Please design the stator core for a 370 W, four-pole, three-phase motor on 50 Hz.

The rotor is 64.4 mm across and 70 mm long, and its bearings hold it true enough for a gap of 0.3 mm. The core sits in an aluminium frame bored 106 H7, against a shoulder at the drive end. The frame may run 80 K above room temperature and must still hold the core against 6.2 Nm at pull-out. A 4 mm pin can enter through the frame from the top, 14.5 mm from the shoulder.

Each slot must take 144 conductors of 0.5 mm enamelled wire, with liner and wedge. The coils are drawn in from the bore. Quantity: 6,000 a year.

Alternating flux calls for thin sheets, so the core is 140 stampings of 0.5 mm M400-50A, interlocked to 70 mm. The 65 mm bore gives the 0.3 mm gap.

Twenty-four slots make two per pole and phase. Each is about 69 mm² and takes 28 mm² of copper, 41% full, which leaves room for enamel, liner and wedge. The slots widen outward so that the teeth between them stay near 4.1 mm wide. The mouths are 2.2 mm, enough to feed 0.5 mm wire through. About 8 mm of yoke is left behind the slots.

The outside is ground to 106.1 mm for a shrink fit. At 80 K the aluminium outgrows the steel by about 0.09 mm, which can free it. A 4 mm hole, 3 mm deep, therefore takes the pin, which then carries 6.2 / 0.053 = 117 N. Below the hole 5 mm of yoke remains.

The model, in CadQuery:

```python
"""Stator core."""

import cadquery as cq

WALL = 4.5
SHRINK = 0.1
STATOR_PIN_D = 4
STAND_Z = -20.5
PIN_DEPTH = 3
STATOR_D = 106
STATOR_BORE = 65
STACK = 70
SLOTS = 24
SLOT_MOUTH, SLOT = 2.2, [(33.8, -2.4), (45, -3.8), (45, 3.8), (33.8, 2.4)]

slot = (
    cq.Workplane("XY")
    .polyline(SLOT)
    .close()
    .extrude(STACK)
    .moveTo(STATOR_BORE / 2, 0)
    .rect(2 * SLOT_MOUTH, SLOT_MOUTH)
    .extrude(STACK)
)

pin_hole = (
    cq.Workplane("XZ", origin=(0, STATOR_D / 2 + WALL, STACK / 2 + STAND_Z))
    .circle(STATOR_PIN_D / 2)
    .extrude(WALL + PIN_DEPTH)
)

core = (
    cq.Workplane("XY")
    .circle((STATOR_D + SHRINK) / 2)
    .circle(STATOR_BORE / 2)
    .extrude(STACK)
    .polarArray(0, 0, 360, SLOTS)
    .eachpoint(lambda loc: slot.val().moved(loc), combine="cut")
    .cut(pin_hole)
)

result = core
```
